A worm drive needs a spacer that sets how deep its teeth mesh. There are two drives per robot, 400 a year, in a closed, greased head.

The worm's bracket has a tab 40 wide and 8.5 high. Two M4 screws, 28 apart on its middle line, pull it against a flat machined face. Moving the bracket away from that face moves the worm straight out of the wheel. The nominal gap is 0.5; machining scatters it by up to 0.1 either way, and wear will later call for up to 0.1 less.

The wheel has a pitch radius of 30 and a pressure angle of 20°. I want 0.03 of backlash at the teeth, and never more than 0.1° at the wheel. The fitter should be able to choose on the bench and again in service, without measuring more than the play.

Backlash changes by 2 × tan 20° = 0.73 of any change in gap. Steps of 0.05 therefore change it by 0.036, and the nearest step lands within 0.018 of the wanted 0.03. The worst case is 0.048 at a radius of 30, which is 0.09°. So this is a set of plates from 0.3 to 0.7 in steps of 0.05, with 0.5 as the middle one. A drive that starts at 0.4 still has 0.1 left for wear.

Each plate covers the whole tab, 40 × 8.5, so the screws clamp it flat and the bracket can't rock. Two 4.5 mm holes on the 28 mm pitch give the M4 screws clearance.

Rolled 304 shim stock comes in accurate thicknesses and doesn't rust. The laser cuts every thickness to the same outline.

Nobody can tell 0.45 from 0.5 by eye, so with plain plates the fitter would have to measure the plates as well as the play. Each plate therefore shows its thickness in 1.5 mm holes between the screws: a row with one hole for each tenth, and one more beside the row for an odd 0.05. Five in a row mean 0.5; four and one beside them mean 0.45. Even the row of seven, for 0.7, takes only 16.5 of the 23.5 between the screw holes. The laser cuts these holes with the outline, so each thickness needs its own program. Both faces are then deburred, as a raised edge would count as thickness.

CAD program (build123d, mm):

```python
"""Mesh shim. x runs along the worm and y out from the wheel's axis, so the machined face lies at y = 34; the tab's upper edge is at z = 0."""

from build123d import *

CLEAR = {2: 2.4, 3: 3.4, 4: 4.5, 5: 5.5, 6: 6.6, 8: 9}
SIDES = (-1, 1)  # the two directions along x
HEAD_Y = 34
MESH_SHIM = 0.5
TAB_X, TAB_T, TAB_DROP, TAB_HOLES = 20, 8, 8.5, 28
MARK_D, MARK_PITCH = 1.5, 2.5  # the holes that show a plate's thickness
X = Vector(1, 0, 0)
Y = Vector(0, 1, 0)
DOWN = (Align.CENTER, Align.CENTER, Align.MAX)


def facing(at, way, across=None):
    """A place at a point, with its z along a way."""
    way = Vector(way)
    return Plane(at, across or (Y if abs(way.X) > 0.9 else X), way).location


def deeper(places, by):
    return [place * Pos(0, 0, -by) for place in places]


TAB_SCREWS = [facing((s * TAB_HOLES / 2, HEAD_Y + MESH_SHIM + TAB_T, -TAB_DROP / 2), Y) for s in SIDES]
# A row with one hole for each tenth, and one beside it for an odd 0.05.
TENTHS, ODD = divmod(round(MESH_SHIM / 0.05), 2)
MARKS = [facing(((k - (TENTHS - 1) / 2) * MARK_PITCH, HEAD_Y + MESH_SHIM, -TAB_DROP / 2), Y) for k in range(TENTHS)]
MARKS += [facing((0, HEAD_Y + MESH_SHIM, MARK_PITCH - TAB_DROP / 2), Y)] * ODD


def holes(places, d, depth, mode=Mode.SUBTRACT):
    with Locations(*places):
        Cylinder(d / 2, depth, align=DOWN, mode=mode)


def block(xs, ys, zs, mode=Mode.ADD):
    with Locations((sum(xs) / 2, sum(ys) / 2, sum(zs) / 2)):
        Box(abs(xs[1] - xs[0]), abs(ys[1] - ys[0]), abs(zs[1] - zs[0]), mode=mode)


def about(half, middle=0):
    return middle - half, middle + half


with BuildPart() as shim:  # one of a set from 0.3 to 0.7, in steps of 0.05
    block(about(TAB_X), (HEAD_Y, HEAD_Y + MESH_SHIM), (-TAB_DROP, 0))
    holes(deeper(TAB_SCREWS, TAB_T), CLEAR[4], MESH_SHIM)
    holes(MARKS, MARK_D, MESH_SHIM)

result = shim.part
```
